A polymer pump's motor, lead screw and moving crosshead stand on an upright wall in a sample bay that users reach into. This cover keeps fingers and splashes off them.

Datum: the wall's face on the piston's centreline, level with the top of the pump block; x right, y out from the wall, z up.

- Enclose the motor (x ±21.2, y to 49.2, z to 127) and the crosshead (y to 61).
- Clear the drive's feet, which reach x ±31.
- Enclose the 19 mm cable bushing in the wall at x −44, z 91.
- Stay above the pump block, which spans x −31 to 33 and y 35 to 65. The piston's gland, 22 mm across at x 0, y 50, rises 3 mm above it, and its screw heads 6 mm.
- The wall has M3 threads at x −69 and 43, z 13 and 119.
- A separate flat plate closes the top.
- Neighbouring housings stand at x −104 and x 81.
- Buffer may drip on it; it carries no working load.
- 400 a year.

The job is a light, wipeable guard, so I fold one 1.21 mm steel sheet into a channel with two flanges, and weld a floor of the same sheet into it. Both are laser-cut, the channel is bent six times, and the cover is powder coated after the top plate is welded on.

The drive sets the section:

- The right wall's inner face lies at x 31.8, only 0.8 mm beyond the feet.
- The left wall stands farther out, at x −57.8 inside, to take in the cable bushing with 4.3 mm to spare. The motor's leads then stay under cover.
- The front's inner face is 68.8 mm from the wall, which leaves 7.8 mm over the crosshead's screws.

The sheet runs from z 1 to z 130: 1 mm above the pump block and 3 mm past the motor. The front corners are cut off at 45°.

The floor keeps fingers out from below. Without it, a gap 26.8 mm wide and 68.8 mm deep would stand open left of the pump block; the crosshead's slide comes down to z 20, well within a finger's reach. The floor lies level with the lower edge, and has a slot 24 mm wide from the wall out to y 62, which passes the gland with 1 mm to spare as the cover slides on. Behind the block, the drive's lower end block bars the slot, 8 mm above the floor.

Each flange is 16 mm wide. Its 3.4 mm holes lie 10 mm from the side wall, so screw heads and driver clear the bend.

CAD program (OpenSCAD, mm):

```openscad
// Pump cover. The brief's datum lies at [-61, 90, 469] here, and y runs towards the wall, not out from it.

$fn = 96;

THIN = 1.21;  // stock thickness
WALL = 90;  // the wall's face
BLOCK_Z = [412, 469];
PUMP_COVER_X = [-130, -18];
PUMP_COVER_Z = [482, 588];
COVER_LINE = [[-136, WALL - THIN], [-120, WALL - THIN], [-120, 38], [-102, 20],
              [-46, 20], [-28, 38], [-28, WALL - THIN], [-12, WALL - THIN]];
SLOT_X = [-73, -49];  // the floor's slot, 1 mm clear of the pump's gland
SLOT_Y = 28;  // the slot's closed end
eps = 0.01;

// Bent sheet that lies to the left of the line, with an inside radius of one thickness.
// The line runs towards +x, and its first and last legs are level.
module fold(line, t) {
    first = line[0];
    last = line[len(line) - 1];
    margin = 10 * t;

    module bent(r)
        offset(r = r) offset(r = -3 * t) offset(delta = t)
            polygon(concat(
                [first - [margin, 0]], line, [last + [margin, 0]],
                [last + [margin, 2 * margin], first + [-margin, 2 * margin]]));

    intersection() {
        difference() {
            bent(2 * t);
            bent(t);
        }
        // trims the sheet to the ends of the line
        translate([first[0], 0])
            square([last[0] - first[0], first[1] + margin / 2]);
    }
}

module drill(d, depth)
    for (x = PUMP_COVER_X, z = PUMP_COVER_Z)
        translate([x, WALL - THIN - eps, z])
            rotate([-90, 0, 0])
                cylinder(d = d, h = depth + eps);

// Keeps fingers out from below. Its rim runs into the walls, where it is welded.
module floor_plate()
    difference() {
        offset(delta = -THIN / 2)
            polygon([for (i = [1 : len(COVER_LINE) - 2]) COVER_LINE[i]]);
        // passes the gland as the cover slides on
        translate([SLOT_X[0], SLOT_Y])
            square([SLOT_X[1] - SLOT_X[0], WALL - SLOT_Y]);
    }

module cover()
    difference() {
        translate([0, 0, BLOCK_Z[1] + 1]) {
            linear_extrude(599 - BLOCK_Z[1] - 1)
                fold(COVER_LINE, THIN);
            linear_extrude(THIN)
                floor_plate();
        }
        drill(3.4, 3);
    }

cover();
```
